In a motor-driven capacitor, a flexible coupling joins two 6.35 mm round shafts, and each shaft carries one of these parts, 6,000 a year. Heights run from the end where the shaft enters; it reaches at least 9.2 mm in, and at 11 mm lies a thin flexible ring, 33 mm outside and 19 mm inside, which two M2.5 screws, 13 mm either side of the axis, fix to this part. At right angles to them, also at 13 mm, two screw heads 5 mm across and 2.1 mm high hang below the ring; there the ring must be free to flex, and a driver must reach both heads past the part. It passes 0.5 N m at up to 600 rpm without backlash, turns in a 38 mm bore, and must be fixed and freed on its plain shaft with a key from the side, above 2 mm.

No backlash on a plain shaft calls for a clamp. A 1 mm slit runs from the bore through the nose, and an M3 screw across it, at 4.3 mm height, closes the bore and faces the side for the key. For 0.5 N m at a friction of 0.15 it needs 500 / (0.15 x 6.35) = 525 N, which an M3 screw gives easily.

Two ears carry the M2.5 threads at 13 mm. Each takes 500 / 26 = 19 N, and 3.5 mm fillets blend them into the 14 mm wide body.

Only a strip 7 mm wide touches the ring. From there both sides slope down to 7.7 mm, so the ring can bend. The nose has a notch of 3.5 mm radius, which lets the driver past.

Aluminium 6061 keeps the turning mass low and holds threads. The outline, slopes and cross holes suit milling, and the bore is reamed.

The model, in FreeCAD:

```python
"""Hub."""

import FreeCAD as App
import Part
from FreeCAD import Vector

EDGE = 0.3
SHAFT_D = 6.35
HUB_H = 11
HUB_EAVES = 7.7
HUB_NOSE, HUB_BACK, EAR_R = 12.5, 9.5, 13
HUB_W, HUB_FILLET, EAR_D, EAR_TAP, DRIVER_ROOM = 14, 3.5, 7, 7, 7
SLIT, CLAMP_X, CLAMP_H, CLAMP_SEAT = 1, -7, 4.3, 5
CLEAR = {2.5: 2.7, 3: 3.4, 4: 4.5, 5: 5.5}
X, Y, Z = Vector(1, 0, 0), Vector(0, 1, 0), Vector(0, 0, 1)


def bore(part, d, low, high, place=App.Placement()):
    """The part less a round along the z of the given place."""
    rod = Part.makeCylinder(d / 2, high - low, Vector(0, 0, low))
    return part.cut(rod.transformed(place.toMatrix()))


def radial(angle, height):
    """A place on the axis whose z points outward."""
    return App.Placement(Vector(0, 0, height), App.Rotation(Z, angle) * App.Rotation(Y, 90))


def upright(part, x, y):
    """The upright edges at (+-x, +-y) of the part."""
    return [e for e in part.Edges
            if e.BoundBox.XLength < 1e-3 and e.BoundBox.YLength < 1e-3
            and abs(abs(e.CenterOfMass.x) - x) + abs(abs(e.CenterOfMass.y) - y) < 1e-3]


def hub_blank():
    middle = (HUB_BACK - HUB_NOSE) / 2
    length = HUB_NOSE + HUB_BACK
    block = Part.makeBox(length, HUB_W, HUB_H, Vector(-length / 2, -HUB_W / 2, 0))
    block = block.makeFillet(1.5, upright(block, length / 2, HUB_W / 2))
    block = block.translated(Vector(middle, 0, 0))

    r = EAR_D / 2
    a, b = Vector(r, -EAR_R, 0), Vector(r, EAR_R, 0)
    c, d = Vector(-r, EAR_R, 0), Vector(-r, -EAR_R, 0)
    outline = Part.Wire([
        Part.LineSegment(a, b).toShape(),
        Part.Arc(b, Vector(0, EAR_R + r, 0), c).toShape(),
        Part.LineSegment(c, d).toShape(),
        Part.Arc(d, Vector(0, -EAR_R - r, 0), a).toShape(),
    ])
    ears = Part.Face(outline).extrude(Vector(0, 0, HUB_H))

    blank = block.fuse(ears).removeSplitter()
    blank = blank.makeFillet(HUB_FILLET, upright(blank, EAR_D / 2, HUB_W / 2))
    # lets a driver reach the screw head below the ring
    return bore(blank, DRIVER_ROOM, 0, HUB_H, App.Placement(Vector(-EAR_R - 0.5, 0, 0), App.Rotation()))


hub = hub_blank()

# both sides slope away from the ring
for side, reach in ((-1, HUB_NOSE), (1, HUB_BACK)):
    corners = [(side * EAR_D / 2, HUB_H), (side * reach, HUB_EAVES), (side * reach, HUB_H)]
    points = [Vector(x, -EAR_R, z) for x, z in corners]
    slope = Part.Face(Part.makePolygon(points + points[:1]))
    hub = hub.cut(slope.extrude(Vector(0, 2 * EAR_R, 0)))

# the seams of the shaft's bore and chamfer fall in the slit
half_turn = App.Placement(Vector(0, 0, 0), App.Rotation(Z, 180))
hub = bore(hub, SHAFT_D, 0, HUB_H, half_turn)
rim = Part.makeCone(SHAFT_D / 2 + EDGE, SHAFT_D / 2, EDGE)
hub = hub.cut(rim.transformed(half_turn.toMatrix()))
hub = hub.cut(Part.makeBox(HUB_NOSE, SLIT, HUB_H, Vector(-HUB_NOSE, -SLIT / 2, 0)))

for y in (EAR_R, -EAR_R):
    ear = App.Placement(Vector(0, y, 0), App.Rotation())
    hub = bore(hub, 2.05, 0, HUB_H, ear)
    hub = bore(hub, 2.5, HUB_H - EAR_TAP, HUB_H, ear)

clamp = App.Placement(Vector(CLAMP_X, 0, 0), App.Rotation()) * radial(-90, CLAMP_H)
hub = bore(hub, 3, -EAR_R, 0, clamp)
hub = bore(hub, CLEAR[3], 0, EAR_R, clamp)
hub = bore(hub, 6, CLAMP_SEAT, EAR_R, clamp)

result = hub.removeSplitter()
Part.show(result)
```
